Number needed: 200,000 a year. The part is a hinge pin at the side joint of a scissor jack, and the jack's lead screw spins in it without moving along it.

Measure from the pin's axis and the jack's middle plane. Two arms turn on the pin through 81 degrees; their ears have 22.3 mm holes and lie between 14.8 and 21 mm either side of the middle plane. The pin must stay in them.

The screw crosses squarely in the middle plane with a smooth neck of 11.95 mm. On the outer side a washer of 27 mm, with a 12.3 mm bore, presses inward with up to 7,850 N on a seat 8.5 mm from the axis. On the inner side the screw has two lugs, 15 mm across, with 45 degree shoulders that begin 8.4 mm from the axis. They push the empty jack shut and carry no more than that. The screw goes in from the outer side, its 12 mm thread first, and the lugs are staked only once it is through the pin.

A washer needs a flat seat and the ears need a round pin, so this is a 22 mm pin with one flat, 8.5 mm from its axis and 14 mm wide. The flat runs the full 45.6 mm, which keeps the section constant for cold forming.

The cross hole is 12.3 mm, 0.35 mm over the neck, so the screw spins freely. It is drilled from the flat in a jig and opened slightly at the mouth. The inner side has a 90 degree countersink, 18 mm wide. The lugs' shoulders seat on this cone with 0.4 mm of play and stay mostly within the pin.

The screw's pull bends the pin across its hole, where 4.85 mm of wall is left on each side. I use 42CrMo4 in its cold-formed state: strong enough there, and still ductile enough to stake. Each end is staked at two places over the outer ear, with 0.3 mm of play. It is painted black.

CAD program (OpenSCAD, mm):

```openscad
// Plain trunnion.

$fn = 96;

PLAY = 0.3;
LOWER_HALF = 21;
PIN_D = 22;
PIN_FLAT = 8.5;
PIN_HALF = 22.8;
PIN_BORE = 12.3;
PIN_MOUTH = 13;
PIN_SINK = 18;  // the wide countersink at the back seats the screw's lugs
STAKE_D = 6;
STAKE_AT = 9.3;
STAKE_DEPTH = 0.6;

staked = true;

eps = 0.01;

// A pin along y with its flat toward +z; each end is staked twice over the ear.
module trunnion(staked) {
    difference() {
        union() {
            rotate([90, 0, 0])
                linear_extrude(2 * PIN_HALF, center = true)
                    difference() {
                        circle(d = PIN_D);
                        translate([-PIN_D / 2, PIN_FLAT])
                            square(PIN_D);
                    }
            if (staked) stakes();
        }
        if (staked) dents();
    }
}

// The stakes reach into the dents, which trim them to length.
module stakes() {
    for (side = [-1, 1], x = [-STAKE_AT, STAKE_AT])
        rotate([side * 90, 0, 0])
            translate([x, 0, LOWER_HALF + PLAY])
                cylinder(h = PIN_HALF - LOWER_HALF - PLAY - STAKE_DEPTH / 2, d = STAKE_D);
}

module dents() {
    for (side = [-1, 1], x = [-PIN_D / 2, PIN_D / 2])
        rotate([side * 90, 0, 0])
            translate([x, 0, PIN_HALF - STAKE_DEPTH])
                cylinder(h = STAKE_DEPTH + eps, r = STAKE_D / 2 + STAKE_DEPTH);
}

// A 90 degree countersink that opens upward, d wide at z = 0.
module countersink(d) {
    translate([0, 0, -d / 2])
        cylinder(h = d / 2 + eps, r1 = 0, r2 = d / 2 + eps);
}

difference() {
    trunnion(staked);
    cylinder(h = 2 * PIN_D, d = PIN_BORE, center = true);
    translate([0, 0, PIN_FLAT])
        countersink(PIN_MOUTH);
    translate([0, 0, -PIN_D / 2])
        mirror([0, 0, 1])
            countersink(PIN_SINK);
}
```
